- Guides one tine of a lift truck under a machine skid. Two per skid, 200 a year; both are to be the same piece.
- Datum: the outer face of the skid's end beam, and the floor.
- End beam: 80 mm deep. Its opening is 180.4 × 80.4 mm with 10 mm corners, and the sill lies 40 mm above the floor. The sleeve ends flush with the outer face.
- Joists, 80 mm wide, cross above with their undersides 120 mm above the floor. Their centres are 775, 1340 and, on one side of the skid only, 1720 mm from the datum face.
- Tine: 150 × 60 mm, 1600 mm long.
- Load: half of 1050 kg, doubled for shock: 10.3 kN upward.
- Stands on damp workshop floors and is dragged over by steel tines.

The tine must find its way in, and its lift must reach the joists. A plain rectangular tube does both, so this is 180 × 80 × 5 mm S235 tube, sawn to length, welded in and painted with the skid.

For welding, the sleeve is clamped up against the joists, so its top is level with their undersides at 120 mm. The lift then goes straight from tine through wall to joist. Even if one crossing took it all, that is 10,300 N / (150 × 80 mm) = 0.9 MPa.

An opening of 180.4 × 80.4 mm passes a tube of nominal size with 0.4 mm to spare, but tube from the mill is not that true. EN 10219 allows 0.8% on the 180 mm side and 1% on the 80 mm side, so a sleeve may measure 181.4 × 80.8 mm, which is 1 mm too wide and 0.4 mm too high to enter. The end beam's designer is therefore asked for an opening of 184 × 84 mm, with the sill at 38 mm. Even the largest sleeve then has 2.6 mm to spare in width and, held up at 120 mm, clears the sill by 1.2 mm. At nominal size the gap is 2 mm all round, and the weld closes it.

The 5 mm wall leaves 170 × 70 mm clear, 20 mm more than the tine in width and 10 mm in height. The closed underside also holds the tine if the skid tips.

The length is 1765 mm. That ends 5 mm past the farthest joist's edge at 1760 mm, and 165 mm past the tine's tip. The other side has no joist there, but one length saves a second part. There are no holes.

The model, in CadQuery:

```python
"""Fork sleeve."""

import cadquery as cq

SKID_LENGTH = 2150
SLEEVE_START = 385
w, h, wall, r = 180, 80, 5, 10

length = SKID_LENGTH - SLEEVE_START

bore = (
    cq.Workplane("XY")
    .box(length, w - 2 * wall, h - 2 * wall)
    .edges("|X")
    .fillet(r - wall)
)

sleeve = (
    cq.Workplane("XY")
    .box(length, w, h)
    .edges("|X")
    .fillet(r)
    .cut(bore)
)

result = sleeve
```
